In an air pressure regulator a turning spindle loads a coil spring. This part sits between the two and passes the thrust on without turning the spring.

- Datum: the spring's upper end face.
- Spring: 22 mm outside, 14.8 mm inside, ground flat. The part must centre it.
- Spindle: brass, with a ball tip of 3.9 mm radius whose lowest point lies 3.9 mm below the datum. The shank widens to 10 mm diameter 6.6 mm above the tip.
- Thrust up to 735 N while the tip turns; greased at assembly.
- It slides 14.5 mm in a cast bore that narrows from 25.2 to 23.8 mm diameter at the top.
- At the top of its travel, 2.5 mm are free above the datum.
- -10 to 60 °C, slightly damp air.
- Yearly need: 20,000.

The tip has to push below the spring's end, so the part is a disc with a deep dimple. The disc can tilt only about the ball's centre, which is 3.9 mm above the tip and so level with the spring's face. There the thrust has next to no lever to tip the disc, and the spring's flat end holds it square.

I press it from 2 mm DC01 steel. The dimple's floor has a 4 mm radius against the tip's 3.9, so the ball beds on a small patch close to the axis and adds little torque. Under 735 N a soft surface would wear there, so the piece is case-hardened, then zinc plated against damp.

The same dimple centres the spring: its outer bend runs into the flat at 14.9 mm diameter, right at the coil's 14.8 mm bore. The rim is 23.2 mm, which passes the narrow end of the cast bore with 0.3 mm all round. At 2 mm thick it also stays under the roof.

The model, in FreeCAD:

```python
"""Spring rest."""

from math import cos, radians, sin, tan
import FreeCAD as App
import Part
from FreeCAD import Vector

REST_D, REST_T, DIMPLE_R, DIMPLE_BEND, DIMPLE_ANGLE = 23.2, 2, 5.7, 4, 60  # the dimple centres the spring
DIMPLE_DEPTH = DIMPLE_R * tan(radians(DIMPLE_ANGLE)) - DIMPLE_BEND * (1 / cos(radians(DIMPLE_ANGLE)) - 1)

foot, tight = DIMPLE_R + REST_T * tan(radians(DIMPLE_ANGLE / 2)), REST_T / 2
low = REST_T - DIMPLE_DEPTH


def arc_points(centre, radius, angles):
    """Points on a circle in the XZ plane, at angles in degrees from +X."""
    return [centre + Vector(cos(radians(a)), 0, sin(radians(a))) * radius for a in angles]


edges = []
for bend, rim, z, blend in ((DIMPLE_BEND, DIMPLE_R, REST_T, tight + REST_T), (DIMPLE_BEND + REST_T, foot, 0, tight)):
    cup = arc_points(Vector(0, 0, low + DIMPLE_BEND), bend, (-90, -90 + DIMPLE_ANGLE / 2, -90 + DIMPLE_ANGLE))
    blend_centre = Vector(rim + blend * tan(radians(DIMPLE_ANGLE / 2)), 0, z - blend)
    shoulder = arc_points(blend_centre, blend, (90 + DIMPLE_ANGLE, 90 + DIMPLE_ANGLE / 2, 90))
    edges += [
        Part.Arc(*cup).toShape(),
        Part.makeLine(cup[-1], shoulder[0]),
        Part.Arc(*shoulder).toShape(),
        Part.makeLine(shoulder[-1], Vector(REST_D / 2, 0, z)),
    ]
edges.append(Part.makeLine(Vector(0, 0, low), Vector(0, 0, low - REST_T)))
edges.append(Part.makeLine(Vector(REST_D / 2, 0, 0), Vector(REST_D / 2, 0, REST_T)))

profile = Part.Face(Part.Wire(Part.sortEdges(edges)[0]))
rest = profile.revolve(Vector(0, 0, 0), Vector(0, 0, 1), 360)

result = rest
Part.show(result)
```
